We need the lid of a solar mowing robot that stays outdoors all season. It closes a tub whose rim is 739 × 390 mm, with 24 mm corners and a front edge that bows forward by 12 mm. Measure from the front of that bow, on the centreline.

A glued panel, 656 × 344 × 2 mm and 1.3 kg, is centred at 387 mm. Its junction box, 40 × 30 × 14 mm deep, hangs below it at 663 mm. A satellite antenna, 38 × 42 × 17 mm on an M10 stud, sits at 25 mm on a gasket that tightens to 1.25 mm, and should stand little above the panel.

Eleven posts take M4 screws, their tops 26.5 mm above the rim: at 57, 260, 463 and 666 mm, 177 mm either side; at 21 mm, 96 mm either side; and at 721 mm on the centreline. The rim's seal covers the rim with a lip 0.8 mm thick, stands up inside the lid and presses outward. The screws must come out with the panel in place. 150 a year.

The lid needs a large, light shell that stands sun and rain. At 150 a year one forming tool suits it, so it is 3.5 mm ASA sheet, formed, then routed and drilled. The sides lean 3° to leave the tool, and the top edge is rounded to 6 mm.

The skirt is plain inside, because the seal bears on it sideways. Its lower edge stops 1.4 mm above the rim, which is 0.6 mm above the seal's lip, so trimming errors of less than 0.6 mm don't hold the lid up.

The top is flat for the panel, with a 44 × 34 mm opening that gives the junction box 2 mm all round. The screw holes are countersunk and lie just outside the panel's edge, so the panel stays glued when the lid comes off.

At the nose a notch sinks the antenna 12 mm. It stands about 6 mm above the lid instead of 18, and the notch is open to the front, so rain runs out.

CAD program (FreeCAD, mm):

```python
"""Lid. The front of the bow is at x = -363 and the tub's rim at z = 256; x runs to the rear."""

import math

import FreeCAD as App
import Part
from FreeCAD import Vector

HALF_WIDTH, NOSE, NOSE_CORNER, TAIL, CORNER_R = 195, -363, -351, 376, 24
SEAM, SEAM_GAP, LID_TOP, DRAFT = 256, 1.4, 286, 3
LID_WALL = 3.5
NOTCH_FLOOR, NOTCH_PLAN = 274, [(-385, -59), (-316, -29, 10), (-316, 29, 10), (-385, 59)]
JUNCTION_X, JUNCTION_SIZE = 300, (40, 30, 14)
LID_SCREW_XS, LID_SCREW_INSET, NOSE_POST_ANGLE = (-306, -103, 100, 303), 18, 3.5
ANTENNA_X = -338
CLEAR = {3: 3.4, 4: 4.5, 5: 5.5, 6: 6.6, 8: 8.5}


def arc(x, y, z, radius, start, end):
    return Part.makeCircle(radius, Vector(x, y, z), Vector(0, 0, 1), start, end)


def outline(pieces):
    """A closed wire of the pieces in their order, with straight lines across the gaps."""
    edges = []
    for piece, after in zip(pieces, pieces[1:] + pieces[:1]):
        edges.append(piece)
        start, end = piece.Vertexes[-1].Point, after.Vertexes[0].Point
        if start.distanceToPoint(end) > 1e-6:
            edges.append(Part.makeLine(start, end))
    return Part.Wire(edges)


def drill(part, places, d, depth):
    for x, y, z in places:
        part = part.cut(Part.makeCylinder(d / 2, depth + 0.2, Vector(x, y, z - depth - 0.1)))
    return part


def countersink(part, places, size, depth):
    """For an ISO 10642 head, 2.24 d across."""
    part = drill(part, places, CLEAR[size], depth)
    for x, y, z in places:
        part = part.cut(Part.makeCone(size / 2, 1.12 * size + 0.5, 0.62 * size + 0.5, Vector(x, y, z - 0.62 * size)))
    return part


def creases(part, body, tool):
    """The edges of the part at which the tool has cut through the body's surface."""
    found = []
    for edge in part.Edges:
        middle = Part.Vertex(edge.valueAt((edge.FirstParameter + edge.LastParameter) / 2))
        if all(middle.distToShape(shape.Shells[0])[0] < 0.01 for shape in (body, tool)):
            found.append(edge)
    return found


NOSE_R = (HALF_WIDTH**2 + (NOSE_CORNER - NOSE) ** 2) / (2 * (NOSE_CORNER - NOSE))
LID_SCREWS = [(x, side * (HALF_WIDTH - LID_SCREW_INSET)) for side in (-1, 1) for x in LID_SCREW_XS]
LID_SCREWS.append((TAIL - LID_SCREW_INSET, 0))
for side in (-1, 1):
    angle = math.radians(side * NOSE_POST_ANGLE)
    reach = NOSE_R - LID_SCREW_INSET
    LID_SCREWS.append((round(NOSE + NOSE_R - reach * math.cos(angle), 3), round(-reach * math.sin(angle), 3)))


def plan(inset, z):
    bow_x = NOSE + NOSE_R
    y = HALF_WIDTH - CORNER_R
    half_angle = math.asin(y / (NOSE_R - CORNER_R))
    nose_x = bow_x - (NOSE_R - CORNER_R) * math.cos(half_angle)
    tail_x = TAIL - CORNER_R
    a = math.degrees(half_angle)
    r = CORNER_R - inset
    return outline([
        arc(bow_x, 0, z, NOSE_R - inset, 180 - a, 180 + a),
        arc(nose_x, -y, z, r, 180 + a, 270),
        arc(tail_x, -y, z, r, 270, 360),
        arc(tail_x, y, z, r, 0, 90),
        arc(nose_x, y, z, r, 90, 180 - a),
    ])


def notch_plan(out, z):
    (front, half, radius), (rear, rear_half) = NOTCH_PLAN[2:]
    turn = math.atan2(front - rear, rear_half - half)
    x, y = front - radius, half - radius * math.tan(turn / 2)
    rear_y = rear_half + out / math.sin(turn)
    a = math.degrees(turn)
    return outline([
        arc(x, -y, z, radius + out, 360 - a, 360),
        arc(x, y, z, radius + out, 0, a),
        Part.makeLine(Vector(rear, rear_y, z), Vector(rear, -rear_y, z)),
    ])


def antenna_notch(wall):
    floor, height = NOTCH_FLOOR - wall, 22
    out = 0.7 * wall
    flare = height * math.tan(math.radians(20))
    part = Part.makeLoft([notch_plan(out, floor), notch_plan(out + flare, floor + height)], True, True)
    rim = [e for e in part.Edges if e.CenterOfMass.z < floor + 0.01 and e.CenterOfMass.x > -380]
    return part.makeFillet(3 + wall, rim)


def lid_body(wall):
    notch = antenna_notch(wall)
    top = LID_TOP - wall
    slope = math.tan(math.radians(DRAFT))
    sections = [plan(wall + (z - SEAM - SEAM_GAP) * slope, z) for z in (SEAM - 9, top)]
    body = Part.makeLoft(sections, True, True)
    body = body.makeFillet(6 - wall, [e for e in body.Edges if e.CenterOfMass.z > top - 0.01])
    part = body.cut(notch)
    return part.makeFillet(5.5 - wall, creases(part, body, notch))


skin, room = lid_body(0), lid_body(LID_WALL)
below = Part.makeBox(TAIL - NOSE + 20, 2 * HALF_WIDTH + 20, SEAM_GAP + 20, Vector(NOSE - 10, -HALF_WIDTH - 10, SEAM - 20))
part = skin.cut(below).cut(room)

# for the panel's junction box
length, width = JUNCTION_SIZE[0] + 4, JUNCTION_SIZE[1] + 4
opening = Part.makeBox(length, width, LID_WALL + 2, Vector(JUNCTION_X - length / 2, -width / 2, LID_TOP - LID_WALL - 1))
opening = opening.makeFillet(5, [e for e in opening.Edges if e.BoundBox.ZLength > LID_WALL])
part = part.cut(opening)

part = countersink(part, [(x, y, LID_TOP) for x, y in LID_SCREWS], 4, LID_WALL)
part = drill(part, [(ANTENNA_X, 0, NOTCH_FLOOR)], 10.2, LID_WALL)

result = part
Part.show(result)
```
